On a robotic mower the blades run close to the lawn's edge on the right side. There the cutter guard needs a shield underneath that can slide over kerbs and stones.

All positions are from the spindle's axis, with angles counted so that 270° points to the right.

- The guard's flat hem is a ring from 121.7 to 124.7 mm radius. Three bosses, 7.6 mm wide with pilots for 3.5 mm screws, end level with it at 127 mm radius, at 240°, 270° and 300°.
- The blade tips sweep a radius of 118.5 mm, 5.8 mm above the hem. Cover them from below for at least 25° each side of 270°.
- Leave everything less than 90 mm to the right of the axis open, for the grass. Stay within 140 mm radius.
- It takes 50 N upward anywhere, without touching a blade.
- Wet grass, soil and grit wear it.

We need 30,000 a year.

Grit would soon wear plastic through, and wet soil would rust plain steel, so this is 304 stainless sheet, 1.21 mm thick. It is flat, so one stroke of a compound die blanks and pierces it. Tumbling then takes off the burrs.

The outline is a segment of a 132 mm circle, cut off straight 100 mm from the axis. It covers the bosses, and the tips for 32° each side. The straight edge leaves the grass its way in and lies simply across the strip. Its two corners are rounded to 3 mm.

The worst load is at the middle of the straight edge, 22 mm inside the hem. If 40 mm of width shares 50 N, the stress is 50 × 22 / 9.8 = 112 MPa, about half the yield strength. The edge rises by about 0.2 mm, so the blades stay clear. Three 4.2 mm holes match the bosses.

The part in build123d (millimetres):

```python
"""Skid plate."""

import math
from build123d import *

MID_CLEAR = 4.2
DISC_R = 100
SKID_R, SKID_T, SKID_SCREW_R, SKID_ANGLES = 132, 1.21, 127, (240, 270, 300)  # plate under the blades on the side of the lawn's edge


def polar(radius, degrees):
    return radius * math.cos(math.radians(degrees)), radius * math.sin(math.radians(degrees))


SKID_SCREWS = [polar(SKID_SCREW_R, angle) for angle in SKID_ANGLES]

with BuildPart() as plate:
    with BuildSketch() as plan:
        Circle(SKID_R)
        with Locations((0, -DISC_R)):
            Rectangle(2 * SKID_R, SKID_R, align=(Align.CENTER, Align.MAX), mode=Mode.INTERSECT)
        fillet(plan.vertices().group_by(Axis.Y)[-1], 3)
        with Locations(*SKID_SCREWS):
            Circle(MID_CLEAR / 2, mode=Mode.SUBTRACT)
    extrude(amount=SKID_T)

result = plate.part
```
